- One of four legs from which the lower tray of a robot's dish rack hangs.
- Datum: top of the flat strip under the tray, at the tray's middle. Up and sideways from there.
- Foot: on the strip, which is stainless steel, centre 143 mm from the middle.
- Head: meets a level rail of 12 mm square stainless tube, centre line 230 mm up, at a corner 114.8 mm from the middle.
- A level tie meets the leg 148 mm up.
- The leg's centre plane is 7 mm from the end of the wooden tray, which must not be touched.
- Load: 16 N hanging; a shove on the tray adds 12.5 N at the foot.
- Seen and touched by guests, wet with food, wiped daily.
- 480 a year.

From foot to head the leg leans 28.2 mm inward over 230 mm, which is 7°. A straight piece of square tube, 12 mm outside to match the rail, is enough. It leaves 1 mm to the tray.

The foot is sawn at 7° so that it stands flat on the strip. The head is sawn 41.5° off square, half the turn between leg and rail, so both tubes meet in a clean mitre with no open end to collect food. Along its centre line the leg is 231.7 mm long.

The shove decides the wall, if anything does. It is worst along the tray's length, where the tie moves with both legs and only the rail holds them: 12.5 N x 230 mm is 2.9 N·m, and with a 1 mm wall the section modulus is about 140 mm³, so 21 MPa. Thinner would do for strength but is harder to weld. Stainless 304 takes the washing and is polished after welding.

The model, in CadQuery:

```python
"""Rack leg. It lies along x with the middle of its foot at the origin; y points toward the tray's middle.

The heights below are from the floor; the strip's top is at LEG_Z.
"""

import math
import cadquery as cq

ELBOW_Z = 952
TRAY_Z = (738, 1038)
RACK_TUBE = 12
RACK_WALL = 1
PALM_Z = ELBOW_Z + 22
RACK_RAIL_Z = PALM_Z - RACK_TUBE / 2
LEG_SPLAY = 7
LEG_Z = TRAY_Z[0]


def square_tube(size, wall, length, start=0, end=0):
    """Along x from 0; a mitre moves that end along x by its tangent times y."""
    bore = size - 2 * wall
    outer = cq.Workplane("XY").box(2 * (length + size), size, size).edges("|X").fillet(1.5 * wall)
    inner = cq.Workplane("XY").box(2 * (length + 2 * size), bore, bore).edges("|X").fillet(0.5 * wall)
    start_dx = size * math.tan(math.radians(start))
    end_dx = size * math.tan(math.radians(end))
    mitred = (
        cq.Workplane("XY")
        .polyline([(-start_dx, -size), (length - end_dx, -size), (length + end_dx, size), (start_dx, size)])
        .close()
        .extrude(size, both=True)
    )
    return outer.cut(inner).intersect(mitred)


CORNER_MITRE = (90 - LEG_SPLAY) / 2
LEG = ((RACK_RAIL_Z - LEG_Z) / math.cos(math.radians(LEG_SPLAY)), LEG_SPLAY, -CORNER_MITRE)  # length and the two mitres

result = square_tube(RACK_TUBE, RACK_WALL, *LEG)
```
